- Common hinge pin for two elevons on one wing of an uncrewed aircraft.
- Three fixed eyes carry it at 1,150, 2,130 and 3,110 mm along the wing. Each is 6 mm wide with a 5.1 mm bore.
- The elevons' end ribs have 5.25 mm bores and start 1 mm beside the eyes. A horn in each elevon's middle has a 5.3 mm bore.
- Closed ends of the fixed trailing edge stand at 1,146 and 3,114 mm.
- The elevons swing 20° each way. At peak drive each elevon end presses about 300 N on the pin.
- It is pushed in from the wing's tip, before the outer trailing edge is fitted.
- Salt air, no lubrication planned, low mass. 48 a year.

The ribs sit only 1 mm from the eyes, so the pin works in shear and hardly bends. A tube is enough: 5 mm outside with a 0.5 mm wall has 7.1 mm2, and 300 N gives 42 MPa.

Over almost two metres the tube weighs about 0.11 kg, where a solid rod would weigh 0.3 kg, all of it at the back of the wing. Salt air reaches the joints and the surface has to stay smooth without a coating, so the tube is 316 stainless. The commoner 304 would stain and pit in salt air, most of all inside the bores; 316 in the same 5 x 0.5 mm size resists pitting much better and weighs about the same.

The only operation is sawing to 1,967.4 mm. That leaves 0.3 mm at each closed end of the trailing edge, so the rod is trapped without clips, threads or cross holes. The price is service: once the outer trailing edge is bonded on, it has to come off again to draw the rod.

The model, in CadQuery:

```python
"""Hinge rod, in 316 stainless steel."""

import cadquery as cq

ELEVON_HINGES = (1150, 2130, 3110)
HINGE_PIN = 5
HINGE_WALL = 0.5
HINGE_GAP = 8


def tube(d, wall, start, end):
    return (
        cq.Workplane("YZ")
        .workplane(offset=start)
        .circle(d / 2)
        .circle(d / 2 - wall)
        .extrude(end - start)
    )


def hinge_rod_ends():
    return ELEVON_HINGES[0] - HINGE_GAP / 2 + 0.3, ELEVON_HINGES[-1] + HINGE_GAP / 2 - 0.3


def make_hinge_rod():
    return tube(HINGE_PIN, HINGE_WALL, *hinge_rod_ends())


result = make_hinge_rod()
```
